A spray gun needs 1,500 fluid nozzles a year, each passing 200 mL of solvent paint a minute and shut by a 2.97 mm needle with a 30° point. All positions are behind the nozzle's front plane. The air cap has a 3.2 mm centre hole there and rests on the nozzle with a 90° seat, 14 mm wide at 5.6 and 17.4 mm at 7.3.

The aluminium body offers M10 x 1 from 21.7 to 32.6, then a 90° seat narrowing from 9 mm at 34.2 to 7 mm; paint waits behind it at up to 7 bar. A plastic ring with a 17 mm bore lies from 12.4 to 18.7; it parts two airs and may not carry load. Atomising air comes from behind that ring and must reach the cap's inside, where 5.8 mm² of outlets wait. It is changed with a spanner from the front, cap off; the cap leaves 30 mm of width round it.

Paint, thinner and a lapped seat ask for stainless, and 303 turns well. The orifice is 1.2 mm: 200 mL/min leaves it at about 2.9 m/s. Behind it opens a 60 degree cone, so the 30 degree needle meets only the edge between the two.

Just one face may seat in the body, or neither would seal surely. That is the 90 degree taper at the tail; the head stops 0.4 mm short of the plastic ring. An O-ring of 1.5 mm cord in a 14.6 mm groove on the skirt parts the airs, with 20 percent squeeze in the 17 mm bore.

Six 1.8 mm holes on an 11.2 mm circle carry atomising air forward. Their 15.3 mm² is 2.6 times the cap's outlets, so the cap does the metering. A 90 degree cone in front centres the cap round the 2.2 mm tip, leaving an even 0.5 mm gap. The head has a 19 mm hexagon.

CAD program (CadQuery, mm):

```python
"""Fluid nozzle."""

import math
import cadquery as cq


def tan(degrees):
    return math.tan(math.radians(degrees))


def cos(degrees):
    return math.cos(math.radians(degrees))


def cone(d, angle, small=0):
    """Length of a cone of that included angle, from diameter d down to small."""
    return (d - small) / 2 / tan(angle / 2)


FINE = 1  # pitch of the gun's own threads
EDGE = 0.3  # broken edge
LEAD = 0.6  # lead-in of threads and bores
TAP_LEAD, TAP_ROOM = 3 * FINE, 1.6 * FINE  # a blind thread is tapped so far past its screw, and drilled so far past the tap
ANNULUS_END = -9
NOZZLE_THREAD, NOZZLE_SEAT_X = 10, 3.5
NOZZLE_TAPPED = NOZZLE_SEAT_X - TAP_ROOM
CAP_X = -30.2
BOSS_H = 0.5
CAP_ROOM = 14
CAP_SEAT_X = 5.1
TIP_X = CAP_X - BOSS_H
ORIFICE, TIP_D, TIP_L, SEAT_X = 1.2, 2.2, 1.7, 2.4
NOZZLE_BORE, NOZZLE_CONE_D, NOZZLE_FACE_X, NOZZLE_SEAT_D = 6.1, 8, 6.1, 18
NOZZLE_HEX, NOZZLE_HEAD_D, NOZZLE_HEX_X, NOZZLE_HEAD_END = 19, 21, 8.3, 12
SKIRT_D, SKIRT_END = 16.8, 17.7  # its O-ring parts the two airs inside the separator ring, so that only the tail's cone seats
SKIRT_GROOVE_X, SKIRT_GROOVE_W, SKIRT_GROOVE_D = 14.4, 2, 14.6
NOZZLE_NECK, NOZZLE_TAIL = 8.6, 8.6
NOZZLE_THREAD_X, NOZZLE_THREAD_END = ANNULUS_END - TIP_X, NOZZLE_TAPPED - TAP_LEAD - TIP_X
AIR_HOLES, AIR_HOLE_D, AIR_HOLE_CIRCLE = 6, 1.8, 11.2
NOZZLE_FACE_D = CAP_ROOM + 2 * (NOZZLE_FACE_X - BOSS_H - CAP_SEAT_X)  # on the cap's 90 degree seat
NOZZLE_TAPER_X = NOZZLE_SEAT_X - TIP_X + cone(NOZZLE_THREAD - FINE, 90, NOZZLE_TAIL)  # on the body's 90 degree seat
NOZZLE_END_D = 6.8
NOZZLE_L = NOZZLE_TAPER_X + cone(NOZZLE_TAIL, 90, NOZZLE_END_D)
NOZZLE_FRONT = [
    (0, TIP_D), (TIP_L, TIP_D), (TIP_L + cone(NOZZLE_CONE_D, 90, TIP_D), NOZZLE_CONE_D), (NOZZLE_FACE_X, NOZZLE_CONE_D), (NOZZLE_FACE_X, NOZZLE_FACE_D),
    (NOZZLE_FACE_X + cone(NOZZLE_SEAT_D, 90, NOZZLE_FACE_D), NOZZLE_SEAT_D), (NOZZLE_HEX_X, NOZZLE_SEAT_D), (NOZZLE_HEX_X, NOZZLE_HEX),
    (NOZZLE_HEX_X + LEAD, NOZZLE_HEAD_D), (NOZZLE_HEAD_END, NOZZLE_HEAD_D)]
NOZZLE_REAR = [
    (NOZZLE_HEAD_END, SKIRT_D), (SKIRT_END - EDGE, SKIRT_D), (SKIRT_END, SKIRT_D - 2 * EDGE),
    (SKIRT_END, NOZZLE_NECK), (NOZZLE_THREAD_X, NOZZLE_NECK), (NOZZLE_THREAD_X, NOZZLE_THREAD), (NOZZLE_THREAD_END - 0.7, NOZZLE_THREAD),
    (NOZZLE_THREAD_END, NOZZLE_TAIL), (NOZZLE_TAPER_X, NOZZLE_TAIL), (NOZZLE_L, NOZZLE_END_D)]
SEAT_D, SEAT_ANGLE = 5.8, 60  # the needle's slimmer cone seals on the edge between this one and the orifice
SEAT_END = SEAT_X + cone(SEAT_D, SEAT_ANGLE, ORIFICE)
NOZZLE_INSIDE = [(NOZZLE_L, NOZZLE_BORE), (SEAT_END + cone(NOZZLE_BORE, 140, SEAT_D), NOZZLE_BORE), (SEAT_END, SEAT_D), (SEAT_X, ORIFICE), (0, ORIFICE)]


def turned(points):
    """A turned shape about X, from the (x, diameter) of its half section."""
    return cq.Workplane("XY").polyline([(x, d / 2) for x, d in points]).close().revolve(360, (0, 0, 0), (1, 0, 0))


def groove(x, width, root, outer=40):
    return turned([(x, root), (x + width, root), (x + width, outer), (x, outer)])


def corners(x, across, outer, length):
    """What is milled off a round to leave a hexagon, its corners on Y."""
    return cq.Workplane("YZ", origin=(x, 0, 0)).circle(outer / 2 + 1).polygon(6, across / cos(30)).extrude(length)


air_holes = (
    cq.Workplane("YZ", origin=(NOZZLE_FACE_X, 0, 0))
    .polarArray(AIR_HOLE_CIRCLE / 2, 0, 360, AIR_HOLES)
    .circle(AIR_HOLE_D / 2)
    .extrude(SKIRT_END - NOZZLE_FACE_X)
)

nozzle = (
    turned(NOZZLE_FRONT + NOZZLE_REAR + NOZZLE_INSIDE)
    .cut(groove(SKIRT_GROOVE_X, SKIRT_GROOVE_W, SKIRT_GROOVE_D))
    .cut(corners(NOZZLE_HEX_X, NOZZLE_HEX, NOZZLE_HEAD_D, NOZZLE_HEAD_END - NOZZLE_HEX_X))
    .cut(air_holes)
)

result = nozzle
```
